Requirements for the part that keeps a propeller shaft's front bearing in its housing, in the dry space of an underwater thruster. Datum: the housing's floor, forward positive.
- The bearing sits in a Ø32 H7 bore. Its front face lies 3 below the floor. The outer ring covers Ø18.8 to Ø32 there; the inner ring turns with the shaft.
- Forward load on the outer ring: 790 N, from sea pressure, thrust and spring preload.
- Four M4 threads, 7.1 deep for screws that reach 6 in, on radius 21.5 in the floor, at 45° to the upright.
- The housing's wall round the floor is Ø56.
- A Ø30 coupling turns from 6 forward of the floor.
- 20 a year.

The outer ring has to be held and the turning ring left alone. A pilot 3 long reaches down to the bearing, 0.08 smaller than its bore. With a Ø26 hole through the middle, only the rim of the outer ring is touched, at about 3.5 MPa.

The flange is Ø54, inside the Ø56 wall, and 4 thick, which leaves 2 mm to the coupling. The load acts about 7 mm inside the screws and bends the flange at roughly 18 MPa, little for 6061-T6. Each M4 screw carries about 200 N, and the heads stand outside the coupling.

It is turned from bar. Four 4.5 mm holes are drilled in a jig, and the cap is then anodised.

CAD program (CadQuery, mm):

```python
"""Bearing cap."""

import cadquery as cq

CLEARANCE = {3: 3.4, 4: 4.5, 5: 5.5, 6: 6.6}  # ISO 273 medium
BELL_FLOOR_X = 158
BEARING_D, BEARING_WIDTH, BEARING_X = 32, 10, (105, 145)  # 7201 angular-contact bearings
CAP_D, CAP_T, CAP_SCREW_R, CAP_BORE = 54, 4, 21.5, 26
CAP_PILOT = BELL_FLOOR_X - BEARING_X[1] - BEARING_WIDTH
CAP_OUTSIDE = [(-CAP_PILOT, BEARING_D / 2 - 0.5), (0.5 - CAP_PILOT, BEARING_D / 2 - 0.04), (0, BEARING_D / 2 - 0.04), (0, CAP_D / 2), (CAP_T, CAP_D / 2)]

cap = (
    cq.Workplane("ZX")
    .polyline([*CAP_OUTSIDE, (CAP_T, CAP_BORE / 2), (-CAP_PILOT, CAP_BORE / 2)])
    .close()
    .revolve(360, (0, 0, 0), (1, 0, 0))
    .faces(">Z")
    .workplane(origin=(0, 0, 0))
    .polarArray(CAP_SCREW_R, 45, 360, 4)
    .hole(CLEARANCE[4])
)

result = cap
```
